On an unmanned helicopter's rotor head, each blade's pitch is set by two inputs: a rod from the swashplate and a link from the stabiliser bar. A small rocking part on the pitch arm adds them up.

- Datum: its pivot, a shoulder screw of 6 mm diameter with 6 mm between arm and screw head.
- Swashplate rod: a ball held by an M3 screw, 12 mm from the pivot, on the face toward the mast. Its centre is 5 mm off that face, on a foot 4.2 mm wide.
- Stabiliser link: the same kind of ball, 50 mm from the pivot on the opposite side, on the other face.
- Load at servo stall: 840 N at the near ball, balanced by about 200 N at the far one. It reverses with every turn at 950 rpm.
- No greasing in the field, and no play that can be felt.
- 20 a year.

All three points lie on one line, so a straight bar with round ends is enough: 71 mm long, 13 mm wide. It is milled from 7075-T6, which is light and takes a reversing load.

Its thickness of 5.8 mm leaves 0.1 mm on each side in the 6 mm gap. The pivot hole is reamed to 8 mm for a wrapped, lined bush that runs dry on the 6 mm shoulder.

The pivot is also the weakest section, with 2.5 mm left on each side of the hole. There 840 N × 12 mm = 10.1 N m acts on about 125 mm³, which gives 81 MPa.

The threads, M4 for the near ball and M3 for the far one, are cut straight into the bar, right through. A ball can then be screwed on from either face, and no nut stands out on the other side. Both holes sit 4.5 mm from the bar's ends.

The near thread is M4, because M3 would not hold the ball at servo stall. There 840 N × 5 mm = 4.2 N m tips the ball, while an M3 screw at 3 kN, about the most that the aluminium under the 4.2 mm foot bears, keeps it seated only up to 2.4 N m. The swashplate rod's designer is therefore asked for a ball with a 7 mm foot, its centre still 5 mm off the face, and a 12.9 M4 screw tightened to 5 kN, which stays seated up to 5.9 N m. The new ball's link may be 13 mm across at most, to pass the 10 mm head of the pivot screw. At the far ball 200 N × 5 mm = 1 N m, so M3 is enough there.

CAD program (FreeCAD, mm):

```python
"""Mixing lever. The origin lies on the pivot's axis, 5 mm off the face toward the mast."""

import FreeCAD as App
import Part
from FreeCAD import Vector

BALL_REACH = 5
SHOULDER_L = 6
LEVER_PLAY = 0.1
MIXER_PIVOT_D = 6
LEVER_T = SHOULDER_L - 2 * LEVER_PLAY
MIXER_IN = 12
MIXER_OUT = 50
BUSH_D = {4: 5.5, 6: 8, 10: 12}  # ISO 3547 wrapped bushes: the housing's bore
X, Y, Z = Vector(1, 0, 0), Vector(0, 1, 0), Vector(0, 0, 1)


def holes(shape, d, depth, spots, way):
    return shape.cut([Part.makeCylinder(d / 2, depth, Vector(*spot), way) for spot in spots])


def slot(length, width, centre):
    r = width / 2
    low = centre - Y * (length / 2 - r)
    high = centre + Y * (length / 2 - r)
    return Part.Face(Part.Wire([
        Part.LineSegment(low - Z * r, high - Z * r).toShape(),
        Part.Arc(high - Z * r, high + Y * r, high + Z * r).toShape(),
        Part.LineSegment(high + Z * r, low + Z * r).toShape(),
        Part.Arc(low + Z * r, low - Y * r, low - Z * r).toShape(),
    ]))


lever = slot(MIXER_IN + MIXER_OUT + 9, 13, Vector(BALL_REACH, (MIXER_OUT - MIXER_IN) / 2, 0)).extrude(X * LEVER_T)
lever = holes(lever, BUSH_D[MIXER_PIVOT_D], LEVER_T, [(BALL_REACH, 0, 0)], X)
lever = holes(lever, 4, LEVER_T, [(BALL_REACH, -MIXER_IN, 0)], X)  # M4, for the swashplate rod's ball
lever = holes(lever, 3, LEVER_T, [(BALL_REACH, MIXER_OUT, 0)], X)  # M3, for the stabiliser link's ball

result = lever
Part.show(result)
```
